A sintered neodymium magnet, 10 mm across and 36 mm long, spins at up to 73,000 rpm inside a motor coil with a bore of 11 mm. Such magnets are brittle, and a chip that came loose would ruin the coil, so the magnet needs a cover over its whole length that holds chips in. At least 0.25 mm of air has to stay all round between cover and coil. The magnet bears its own 9 MPa of spinning stress, so the cover needn't hold it together. It must not divert the magnet's field, and it runs at up to 125 °C. Discs of 10.2 mm close both ends of the magnet. Yearly need: 20,000.

Between magnet and coil there is 0.5 mm of radius, and 0.25 mm of it has to stay air. I make the sleeve 10.4 mm outside and 10.02 mm inside, which is a wall of 0.19 mm and leaves 0.3 mm of air.

Titanium doesn't carry the field, is light and resists eddy currents better than most metals. Its own stress at top speed is 4,500 kg/m³ x (7,645 rad/s x 5.1 mm)², or 7 MPa.

A press fit is out. An interference of 0.03 mm would stretch so thin a ring by 0.3 %, or about 315 MPa, beyond what grade 2 bears. So it slides on with 0.02 mm of play and is bonded.

It is sawn from drawn tube, faced to 36 mm, and ground inside and out, because a wall this thin has to be even for the rotor's balance. A 0.05 mm chamfer in each end of the bore leads it over the magnet.

The part in FreeCAD (millimetres):

```python
"""Sleeve."""

import FreeCAD as App
import Part
from FreeCAD import Vector

BOND = 0.02  # play of a bonded seat
MAGNET_D = 10
MAGNET_L = 36
SLEEVE_D = 10.4  # leaves 0.3 of air to the coil
SLEEVE_BORE = MAGNET_D + BOND  # the magnet bears its own 9 MPa at 73,000 rpm; the sleeve keeps chips in
SLEEVE_LEAD_IN = 0.05


def ring(outside, bore, length):
    return Part.makeCylinder(outside / 2, length).cut(Part.makeCylinder(bore / 2, length))


def rims(part, diameter, *heights):
    """The round edges of that diameter at those heights."""
    return [edge for edge in part.Edges if isinstance(edge.Curve, Part.Circle)
            and abs(2 * edge.Curve.Radius - diameter) < 1e-4
            and any(abs(edge.Curve.Center.z - z) < 1e-4 for z in heights)]


sleeve = ring(SLEEVE_D, SLEEVE_BORE, MAGNET_L)
sleeve = sleeve.makeChamfer(SLEEVE_LEAD_IN, rims(sleeve, SLEEVE_BORE, 0, MAGNET_L))

result = sleeve
Part.show(result)
```
